A fishing reel's line guide is driven slowly from its spool. This part is the first reduction, between a gear on the spool and an idler.

Heights are from the boss on which the part turns:
- Spool gear: 12 teeth, profile shift +0.3, axis 14.5 mm away, from 3.0 to 5.5 mm.
- Idler: 26 teeth, profile shift -0.3, axis 9.5 mm away, from 0.1 to 2.6 mm. The head of its pin reaches 2.65 mm.
- All teeth: module 0.5, 20 degrees.
- Pivot: a fixed steel pin, 2.8 mm thick.
- Tooth load: 10 N at the idler.
- It turns whenever the spool does, fast while a jig falls, so it must run lightly and quietly with little grease.
- Salt water, -10 to 60 °C; 3,000 a year.

The centre distances settle the teeth. Toward the spool, 2 × 14.5 / 0.5 - 12 = 46; toward the idler, 2 × 9.5 / 0.5 - 26 = 12. The shifts are opposite to the mating gears': -0.3 on the wheel, and +0.3 on the small gear, which also thickens its roots.

I mould both gears as one piece in acetal. It runs quietly on steel, takes up little water, and needs no key between the steps.

The small gear is 2.9 mm tall and the wheel 2.5 mm. So the wheel passes over the idler with 0.3 mm to spare when it rests on the boss, and also clears the head of the idler's pin. The bore is 3.0 mm, a free fit on the 2.8 mm pin, and leaves 1 mm of wall under the small teeth. At 10 N on a 2.5 mm face, with a form factor of about 0.3, their roots see 10 / (2.5 × 0.5 × 0.3) = 27 MPa. Acetal yields at about 65 MPa when cool and a little over 40 MPa at 60 °C, so they hold, with a margin of about 1.5 when hot. That is not a light load for teeth that turn with the spool; their endurance at 60 °C is still to be tested.

The part in FreeCAD (millimetres):

```python
"""Stepped gear."""

import math
import FreeCAD as App
import Part
from FreeCAD import Vector


def polar(r, angle):
    return Vector(r * math.cos(math.radians(angle)), r * math.sin(math.radians(angle)), 0)


MODULE = 0.5
SHIFT = 0.3
SMALL = 12
WHEEL = 46
WHEEL_Z = -20.9
IDLER_Z = -23.8
SMALL_T = 2.5
GEAR_PIN = 2.8


def teeth(count, shift, backlash, module=MODULE):
    """Involute teeth of 20 degrees, the first on X."""
    pitch, pressure = module * count / 2, math.radians(20)
    base, tip, root = pitch * math.cos(pressure), pitch + module * (1 + shift), pitch - module * (1.25 - shift)

    def half(r):
        roll = math.acos(min(base / r, 1))
        thick = (math.pi / 2 + 2 * shift * math.tan(pressure) - backlash / module) / count
        return math.degrees(thick + math.tan(pressure) - pressure - math.tan(roll) + roll)

    foot = root + 0.2
    middle = (max(base, foot) + tip) / 2
    edges = []
    for k in range(count):
        a = 360 * k / count
        points = [
            polar(foot, a - half(foot)),
            polar(middle, a - half(middle)), polar(tip, a - half(tip)),
            polar(tip, a), polar(tip, a + half(tip)),
            polar(middle, a + half(middle)), polar(foot, a + half(foot)),
            polar(root, a + 180 / count), polar(foot, a + 360 / count - half(foot)),
        ]
        for i in range(0, 8, 2):
            edges.append(Part.Arc(*points[i:i + 3]).toShape())
    return Part.Face(Part.Wire(edges))


step = WHEEL_Z - IDLER_Z
small = teeth(SMALL, SHIFT, 0.07).extrude(Vector(0, 0, step))
wheel = teeth(WHEEL, -SHIFT, 0.07).extrude(Vector(0, 0, SMALL_T)).translated(Vector(0, 0, step))
bore = Part.makeCylinder((GEAR_PIN + 0.2) / 2, step + SMALL_T)

result = small.fuse(wheel).cut(bore)
Part.show(result)
```
